Between a robot's fixed base and its turning shoulder, a ring must hide the drive's flange screws and carry two seals. Heights count from the base's top face, which is 124 mm across there. The drive's flange is 115 mm across, and its screw heads reach 5 mm up. A lip seal for a 90 mm shaft, 98 mm outside and 4 mm wide, sits from 6 to 10 mm. A face seal runs on the base's top; its case needs a 118.5 mm seat that ends at 5 mm. The shoulder, 128 mm across, starts at 20 mm, with a 117.9 mm spigot down to 15 mm. The ring turns with the shoulder at up to 240°/s, carries only seal drag, and gets coolant. A 2 mm blade must be able to line it up with the shoulder's zero notch. 500 a year.

Every seat is round about one axis, and the two seal seats must run true to each other, so the ring is turned from thick 6061 tube. It is anodised against coolant.

It stands 18.5 mm high and starts 1.5 mm above the base, so it can't rub. The outside widens from 125.5 to 128 mm to meet the shoulder. A 118 mm recess takes the spigot with 0.05 mm all round for adhesive. Seal drag is the only load, so a bond is enough and no screws show. The recess is 8 mm deep and the spigot enters 5 mm, so the spigot never bottoms.

A 2 mm web backs the lip seal. Below it the bore opens to clear the screw heads by 1 mm. The wall beside the face seal is 3.5 mm, to bear its press fit. A 2 mm groove down the outside takes the blade while the adhesive sets.

The model, in CadQuery:

```python
"""Base ring; z = 0 is the seat of the reducer's flange, 8 mm below the base's top face."""

import cadquery as cq

LEAD_IN = 0.5
SEAL_WIDTH = 4
FACE_SEAL, FACE_SEAL_HEIGHT = 1.75, 5  # its seat: beyond the reducer's flange, and above its track
FLANGE = 115  # reducer: diameters of its flange and body, height of the output's face
BODY = 90
OUT = 21
SEAL_Z = OUT - 7
J1_Z = 157
ZERO_WIDTH = 2
ZERO_DEPTH = 0.5
BASE_RING = (9.5, 28, 125.5, 128)  # from, to, and the diameters there
BASE_SPIGOT = (23, 118)  # the shoulder in that ring: from, diameter
BASE_HEIGHT = 165
TRACK = BASE_HEIGHT - J1_Z  # the machined face on which the face seal runs


def eased(corners):
    """An outline whose corners (r, z, chamfer) are broken."""
    points = []
    for k, (r, z, *edge) in enumerate(corners):
        here = cq.Vector(r, z)
        ways = [cq.Vector(*corners[n][:2]) - here for n in (k - 1, (k + 1) % len(corners))]
        points += [here + way.normalized() * edge[0] for way in ways] if edge else [here]
    return [(round(p.x, 4), round(p.y, 4)) for p in points]


def face_seal_seat(low):
    """The corners of a ring's bore, from the reducer's flange out to its end."""
    r, floor = FLANGE / 2, TRACK + FACE_SEAL_HEIGHT
    return [(r + 0.75, floor), (r + FACE_SEAL, floor), (r + FACE_SEAL, low, LEAD_IN)]


def base_ring_section():
    """It shrouds J1's flange screws and carries both its seals."""
    low, high, d_low, d_high = BASE_RING
    mouth, seal, lip, spigot = FLANGE / 2 + 0.75, BODY / 2 + SEAL_WIDTH, BODY / 2 + 1, BASE_SPIGOT[1] / 2
    return [(d_low / 2, low, LEAD_IN), (d_high / 2, high), (spigot, high, LEAD_IN), (spigot, SEAL_Z + SEAL_WIDTH + 2), (lip, SEAL_Z + SEAL_WIDTH + 2),
            (lip, SEAL_Z + SEAL_WIDTH), (seal, SEAL_Z + SEAL_WIDTH), (seal, SEAL_Z, LEAD_IN), (mouth, SEAL_Z), *face_seal_seat(low)]


def ring_groove(ring):
    """Where a ring's groove begins; the blade keeps it in line with its link's zero notch while it is bonded."""
    _, high, d, _ = ring
    return cq.Plane(origin=(-d / 2, 0, high), xDir=(-1, 0, 0), normal=(0, 0, 1))


section = base_ring_section()
ring = BASE_RING

groove = (
    cq.Workplane(ring_groove(ring))
    .workplane(offset=1)
    .center(4 / 2 - ZERO_DEPTH, 0)
    .rect(4, ZERO_WIDTH)
    .extrude(-(ring[1] - ring[0] + 2))
)

result = (
    cq.Workplane("XZ")
    .polyline(eased(section))
    .close()
    .revolve(360, (0, 0, 0), (0, 1, 0))
    .cut(groove)
)
```
